The receiver of a fibre tester amplifies very small currents close to pulsed lasers, and needs a metal screen soldered over it. Datum is the middle of the photodiode's body on the board, x along its fibre, y away from the lasers.

The diode is 12 x 6 mm and 6 mm high. Its fibre boot leaves toward +x, 3 mm above the board, and is 3 mm thick where x = 8.5. The circuits to be covered lie between x = -14 and 7, y = -3.5 and 19.5. The nearest laser's body begins at y = -6. A plastic tray passes 7.8 mm above the board. Signals go up to about 100 MHz. The boot is already in place when the screen is lowered on. We'll need 5,000 a year.

Nickel silver solders without plating, so I use 0.5 mm sheet of it. The blank is a laser-cut cross whose four walls are bent down; no drawing tool is needed.

Outside it measures 24 x 26 mm and 7 mm high. That leaves 0.5 mm over the diode and 0.8 mm under the tray, and the wall toward the lasers stays 1 mm off the nearest one. The bends have an inner radius of 0.5 mm, equal to the sheet.

Each wall stops 1.5 mm short of the corners, so that the bends don't collide. The slits this leaves are harmless: at 100 MHz the wavelength is 3 m, some four hundred times their 7 mm length. A notch 4.5 mm wide and 5 mm high, open at the bottom edge, lets the can drop over the fibre's boot with a little under 0.5 mm to spare above it.

The part in FreeCAD (millimetres):

```python
"""Shield can. Open side on z = 0: a lid with four walls bent down.

The origin is the middle of the open side, which lies at x = -3.5, y = 8 from the brief's datum.
Here y points toward the lasers, against the brief's y, and z away from the board.
DIODE and CAN are places in the tester, whose second number grows away from the lasers.
"""

import FreeCAD as App
import Part
from FreeCAD import Vector

DIODE = (-84.5, -21.5)
CAN, CAN_W, CAN_L, CAN_H, CAN_T, NOTCH_W, NOTCH_H = (-88, -13.5), 24, 26, 7, 0.5, 4.5, 5


def arch(span, width, inset):
    radius = 2 * CAN_T - inset
    side = span / 2 - inset
    top = CAN_H - inset
    depth = width - 6 * CAN_T
    block = Part.makeBox(2 * side, depth, top, Vector(-side, -depth / 2, 0))
    # the two top edges that run along y
    bends = [
        e for e in block.Edges
        if e.CenterOfMass.z > top - 0.001 and abs(e.CenterOfMass.x) > side - 0.001
    ]
    return block.makeFillet(radius, bends)


side_walls = arch(CAN_W, CAN_L, 0).cut(arch(CAN_W, CAN_L, CAN_T))
end_walls = arch(CAN_L, CAN_W, 0).cut(arch(CAN_L, CAN_W, CAN_T))
end_walls = end_walls.rotated(Vector(0, 0, 0), Vector(0, 0, 1), 90)
can = side_walls.fuse(end_walls)

notch = Part.makeBox(
    3 * CAN_T, NOTCH_W, NOTCH_H,
    Vector(CAN_W / 2 - 1.5 * CAN_T, CAN[1] - DIODE[1] - NOTCH_W / 2, 0),
)

result = can.cut(notch).removeSplitter()
Part.show(result)
```
